A camera adapter focuses by sliding its lens along the optical axis. Design the carrier for that lens. Heights are from the carrier's lower end at mid-travel; angles are about the axis.

- Slides ±1.1 mm in an aluminium bore of Ø31.99; the bore's roof is at 29.3.
- Holds a glass doublet, Ø28. Its upper face is convex, R520, with its vertex at 10.53; the lower face's vertex is at 3.53.
- A ring, M29 × 0.5 and 4 long, secures the glass from below.
- Light needs Ø26 up to height 17 and Ø22.5 above.
- Driven at 0° by a round tip, Ø4.96, reaching in to radius 12.9. It circles 1.1 mm about height 22 and must lift both ways with at most 0.05 mm of backlash.
- Locked at 60°, height 22, by an M6 flat-point screw pushing 400 N at radius 15.4. Its marks must not hinder sliding.
- Kept from turning by a Ø3 pin at 240°, height 25, reaching in to radius 13.7.
- 5 to 40 °C, little stray reflection, 2,000 a year.

The lens must stay true to the bore, so its seat and the sliding face are turned in one chucking. I use 6061-T6 tube, black anodised: it expands with the aluminium bore and reflects little, except at grazing angles. The outside is Ø31.94, or 31.95 coated, for 0.04 mm of play. The 28 mm length resists tilting when the tip lifts from one side.

The glass drops into a Ø28.08 bore, never pressed, against a shoulder open to Ø26.5. The ring's thread ends in a relief.

Above height 18 the bore narrows to Ø23.4, which leaves metal for three cuts:

- A crosswise slot, 5 mm wide and open at both ends, lets the tip swing sideways and lifts the cell both ways. Its floor at radius 12.5 clears the tip by 0.4 mm and leaves 0.8 mm of wall.
- A flat at radius 15.4, 11 mm long, takes the screw over the whole stroke. Its middle lies 0.57 mm below the sliding face, so marks there don't reach the bore.
- A 3.06 mm keyway, open at the top, slips over the guide pin.

Light that grazes a smooth bore would still glare into the picture, black or not. So the narrow bore has a thread of 0.5 mm pitch over its whole 10 mm, Ø23.4 at the root. A 90° tool cuts it 0.25 mm deep, which leaves sharp crests and no flats to shine. The crests, at about Ø22.9, clear the light's Ø22.5, and the 0.8 mm of wall remains. The model draws this thread as rings.

The model, in FreeCAD:

```python
"""Lens cell. Threaded mouth on z = 0, slot toward +x."""

import math
import FreeCAD as App
import Part
from FreeCAD import Vector

EDGE = 0.3
FINE_EDGE = 0.2
BODY_H = 34
DOVETAIL_H = 6
SHOULDER_H = 2
FLANGE_FOCUS = 17.526
GUIDE_D = 32
TOP_Z = DOVETAIL_H + BODY_H
SHOULDER_Z = TOP_Z + SHOULDER_H
SCREW_Z = TOP_Z - 15
SCREW_SPREAD = 60
GUIDE_PIN_D = 3
GUIDE_HEADING = SCREW_SPREAD + 180
SCALE = 0.5
LENS_D, LENS_F, LENS_BACK_FOCUS = 28, 100, 96
FLINT_R = -520
CELL_D, CELL_L, CELL_Z, APERTURE, LENS_BORE = GUIDE_D - 0.06, 28, 3, 26.5, LENS_D + 0.08
EXIT_BORE = 23.4
EXIT_L = 10
GLARE_PITCH = 0.5
CELL_THREAD_L, CELL_RELIEF_D, CELL_RELIEF_W = 5, 29.2, 1.2
SLOT_W, SLOT_FLOOR, FLAT_R, FLAT_L = 5, 12.5, 15.4, 11
KEYWAY_W, KEYWAY_L = GUIDE_PIN_D + 0.06, 6
RING_D = 29
RING_PITCH = 0.5
LENS_LEAD_IN = (RING_D - RING_PITCH - LENS_BORE) / 2  # from the thread's core into the lens bore
SLOT_Z = SCREW_Z - CELL_Z


def sag(radius, d):
    """How far a lens face falls back from its vertex at diameter d."""
    return radius - math.copysign(math.sqrt(radius**2 - d**2 / 4), radius)


FLINT_Z = SHOULDER_Z + FLANGE_FOCUS - (LENS_BACK_FOCUS - SCALE * LENS_F)
SEAT_DEPTH = FLINT_Z + sag(FLINT_R, APERTURE) - CELL_Z

AXIS = Vector(0, 0, 1)
relief_end = CELL_THREAD_L + CELL_RELIEF_W

# Thread against stray light, drawn as rings: root and crest by turns, from the top down
glare_thread = [
    (EXIT_BORE / 2 - i % 2 * GLARE_PITCH / 2, CELL_L - i * GLARE_PITCH / 2)
    for i in range(2 * round(EXIT_L / GLARE_PITCH) + 1)
]

# Half section as (radius, z)
section = [
    (RING_D / 2 + FINE_EDGE, 0),
    (CELL_D / 2 - EDGE, 0),
    (CELL_D / 2, EDGE),
    (CELL_D / 2, CELL_L - EDGE),
    (CELL_D / 2 - EDGE, CELL_L),
    # Light path, narrower under the lock screw; lens seat; the ring's thread with its relief
    *glare_thread,
    (APERTURE / 2, CELL_L - EXIT_L),
    (APERTURE / 2, SEAT_DEPTH),
    (LENS_BORE / 2, SEAT_DEPTH),
    (LENS_BORE / 2, relief_end + LENS_LEAD_IN),
    (LENS_BORE / 2 + LENS_LEAD_IN, relief_end),
    (CELL_RELIEF_D / 2, relief_end),
    (CELL_RELIEF_D / 2, CELL_THREAD_L),
    (RING_D / 2, CELL_THREAD_L),
    (RING_D / 2, FINE_EDGE),
]
points = [Vector(r, 0, z) for r, z in section]
profile = Part.Face(Part.makePolygon(points + points[:1]))
cell = profile.revolve(Vector(0, 0, 0), AXIS, 360)

# Crosswise slot for the eccentric tip
slot = Part.makeBox(CELL_D, CELL_D, SLOT_W, Vector(SLOT_FLOOR, -CELL_D / 2, SLOT_Z - SLOT_W / 2))
cell = cell.cut(slot)

# Flat that keeps the lock screw's marks off the sliding face
flat = Part.makeBox(CELL_D, CELL_D, FLAT_L, Vector(FLAT_R, -CELL_D / 2, CELL_L - FLAT_L))
cell = cell.cut(flat.rotated(Vector(0, 0, 0), AXIS, SCREW_SPREAD))

# Lengthwise keyway for the guide pin, as deep as the slot
keyway_r = SLOT_FLOOR + KEYWAY_W / 2
keyway_z = CELL_L - KEYWAY_L
keyway = Part.makeCylinder(KEYWAY_W / 2, KEYWAY_L, Vector(keyway_r, 0, keyway_z))
keyway = keyway.fuse(
    Part.makeBox(CELL_D / 2, KEYWAY_W, KEYWAY_L, Vector(keyway_r, -KEYWAY_W / 2, keyway_z))
).removeSplitter()
cell = cell.cut(keyway.rotated(Vector(0, 0, 0), AXIS, GUIDE_HEADING))

result = cell
Part.show(result)
```
